Design the flank wall of a tracked robot's hull, 60 a year, for outdoor use. It closes the welded bow, belly and stern sheets and carries one side's running gear. Deck and rails weld to its inner face.

Coordinates (x rearward, z above ground), mm. Sheet profile: (−500,415), (−570,360), (−577,295), (−565,225), (−450,100), belly, tail radius 112 about (465,212), (556,282), (556,415); bends 10.8 outside, but 6 at (556,282).

- Final drive (465,212): 80 pilot, six through M8 on 128, first at 30°; 280 N m.
- Pivot pins, 32 diameter: x −340, −125, 90, 305, z 152; four M8 on 58, at 45°; 1.05 kN each, 85.5 outboard.
- From each pin: M10 peg (−43.6,−16.3); M6 spring-bracket screws (−94,120), (−66,120).
- Roller: M8 (16,303), (64,303).
- Idler: M10 (−527,243), (−527,281), (−460,300), (−412,300); M8 (−356,287), (−356,313).

This wall is a flat plate with many holes that must also weld well, so it is laser-cut from 5052-H32, 9.53 mm thick. The thickness comes from the threads: M8 screws get 1.2 diameters of engagement without inserts or nuts inside the hull. It also takes the pivot pins, each of which brings 1.05 kN × 85.5 mm = 90 N m into the plate.

The outline follows the outside of the bow and stern sheets, so their edges butt against the inner face and the plate covers them.

Every hole goes right through. One drawing therefore serves left and right, and 60 like plates are cut instead of two kinds of 30. The 80 mm pilot and the pivot holes are routed, because they locate parts. Threads are cut after welding, when the plate has stopped moving. Both faces have a 0.5 mm chamfer round the outline, for hands and for paint.

The model, in FreeCAD:

```python
"""Hull side. Drawn as the left one; every hole goes through, so it serves on the right too."""

import math
import FreeCAD as App
import Part
from FreeCAD import Vector

T5 = 4.76
T10 = 9.53
CLEARANCE = {3: 3.4, 4: 4.5, 5: 5.5, 6: 6.6, 8: 9, 10: 11, 12: 13.5}  # ISO 273, medium
LEAD = 0.5  # lead-in chamfer
EDGE_BREAK = 0.5  # chamfer on the cut edges that a hand meets
RIGHT = Vector(0, 1, 0)


def sin(angle):
    return math.sin(math.radians(angle))


def cos(angle):
    return math.cos(math.radians(angle))


def ring(diameter, count, first=0.0):
    """Points on a pitch circle."""
    return [(diameter / 2 * cos(first + 360 * k / count), diameter / 2 * sin(first + 360 * k / count)) for k in range(count)]


def outline(points, y):
    """The face inside a polygon with corners (x, z, radius), drawn at y; no radius leaves a corner sharp."""
    bends = []
    for k, (x, z, *radius) in enumerate(points):
        corner = Vector(x, y, z)
        if not radius:
            bends.append([corner])
            continue
        before, after = points[k - 1], points[(k + 1) % len(points)]
        come = (corner - Vector(before[0], y, before[1])).normalize()
        go = (Vector(after[0], y, after[1]) - corner).normalize()
        turn = come.getAngle(go)
        reach = radius[0] * math.tan(turn / 2)
        middle = corner + (go - come).normalize() * (radius[0] / math.cos(turn / 2) - radius[0])
        bends.append([corner - come * reach, middle, corner + go * reach])
    edges = []
    for k, bend in enumerate(bends):
        edges.append(Part.LineSegment(bends[k - 1][-1], bend[0]).toShape())
        if len(bend) == 3:
            edges.append(Part.Arc(*bend).toShape())
    return Part.Face(Part.Wire(edges))


TRACK_THICK = 22
WHEEL_D = 190
HUB_D = 100
WHEEL_Z, WHEEL_PITCH = TRACK_THICK + WHEEL_D / 2, 215
WHEEL_X = [-420 + k * WHEEL_PITCH for k in range(4)]
IDLER = (-572, 262)
SPROCKET = (465, 212)
SPROCKET_D = 276
ROLLER_X = 40
run_x, run_z = IDLER[0] - SPROCKET[0], IDLER[1] - SPROCKET[1]
top_angle = math.atan2(run_z, run_x) + math.asin((SPROCKET_D - WHEEL_D) / 2 / math.hypot(run_x, run_z))
top_way = Vector(math.cos(top_angle), math.sin(top_angle), 0)
top_start = Vector(SPROCKET[0], SPROCKET[1], 0) + Vector(top_way.y, -top_way.x, 0) * (SPROCKET_D / 2)
ROLLER = (ROLLER_X, top_start.y + (ROLLER_X - top_start.x) * top_way.y / top_way.x + HUB_D / 2 / top_way.x)  # under the upper run
HULL_Y, BELLY_Z, DECK_Z, STERN_X = 192, 100, 415, 556
INSIDE_Y = HULL_Y - T10
PIVOT = (80, 35)
PIVOT_D = 32
BUMP = 10
STOP_HOLE = (38, 15)
STOP_PIN = Vector(*PIVOT, 0) + App.Rotation(Vector(0, 0, 1), -BUMP / 2).multVec(Vector(*STOP_HOLE, 0) - Vector(*PIVOT, 0))
SEAT_Z = 34
SPRING_FITTED = 110
BRACKET_HEIGHT = 22
BRACKET_Z = WHEEL_Z + SEAT_Z + SPRING_FITTED
TAIL_Z = 38
LUG_X = 216
DRIVE_PILOT = 80

# Screws, as (x, z) from the piece that they hold
PIVOT_SCREWS = ring(58, 4, 45)
PEG_SCREWS = [(x + STOP_PIN.x, WHEEL_Z + STOP_PIN.y) for x in WHEEL_X]
BRACKET_SCREWS = [(x, BRACKET_HEIGHT / 2) for x in (-14, 14)]
ROLLER_SCREWS = [(x, 0) for x in (-24, 24)]
GUIDE_SCREWS = [(45, z) for z in (-19, 19)]
SLIDE_SCREWS = [(x, TAIL_Z) for x in (112, 160)]
LUG_SCREWS = [(LUG_X, TAIL_Z + z) for z in (-13, 13)]
DRIVE_SCREWS = ring(128, 6, 30)

BEND_R = 6 + T5  # outside
TAIL_R, TAIL_LEAN = SPROCKET[1] - BELLY_Z, 25
BOW = [(-500, DECK_Z, BEND_R), (-570, 360, BEND_R), (-577, 295, BEND_R), (-565, 225, BEND_R), (-450, BELLY_Z, BEND_R)]
tail_corner = SPROCKET[0] + TAIL_R * math.tan(math.radians(45 + TAIL_LEAN / 2))
STERN = [(tail_corner, BELLY_Z, TAIL_R), (STERN_X, BELLY_Z + (tail_corner - STERN_X) / math.tan(math.radians(TAIL_LEAN)), 6), (STERN_X, DECK_Z)]


def holes(d, points, origin=(0, 0)):
    """Round tools through the plate, at points (x, z) from origin."""
    return [Part.makeCylinder(d / 2, T10 + 2, Vector(origin[0] + x, -HULL_Y - 1, origin[1] + z), RIGHT) for x, z in points]


plate = outline(BOW + STERN, -INSIDE_Y).extrude(Vector(0, -T10, 0))
rims = [e for e in plate.Edges if abs(e.CenterOfMass.y + HULL_Y - T10 / 2) > T10 / 4]
plate = plate.makeChamfer(EDGE_BREAK, rims)

pilot = Part.makeCone(DRIVE_PILOT / 2 + LEAD, DRIVE_PILOT / 2, LEAD, Vector(SPROCKET[0], -HULL_Y, SPROCKET[1]), RIGHT)
pilot = pilot.fuse(Part.makeCylinder(DRIVE_PILOT / 2, T10, Vector(SPROCKET[0], -HULL_Y + LEAD, SPROCKET[1]), RIGHT))

tools = [pilot]
tools += holes(CLEARANCE[8], DRIVE_SCREWS, SPROCKET)
tools += holes(10, PEG_SCREWS)
for x in WHEEL_X:
    pivot = (x + PIVOT[0], WHEEL_Z + PIVOT[1])
    tools += holes(PIVOT_D, [pivot])
    tools += holes(8, PIVOT_SCREWS, pivot)
    tools += holes(6, BRACKET_SCREWS, (x, BRACKET_Z))
tools += holes(8, ROLLER_SCREWS, ROLLER)
for m, screws in ((10, GUIDE_SCREWS), (10, SLIDE_SCREWS), (8, LUG_SCREWS)):
    tools += holes(m, screws, IDLER)

result = plate.cut(tools)
Part.show(result)
```
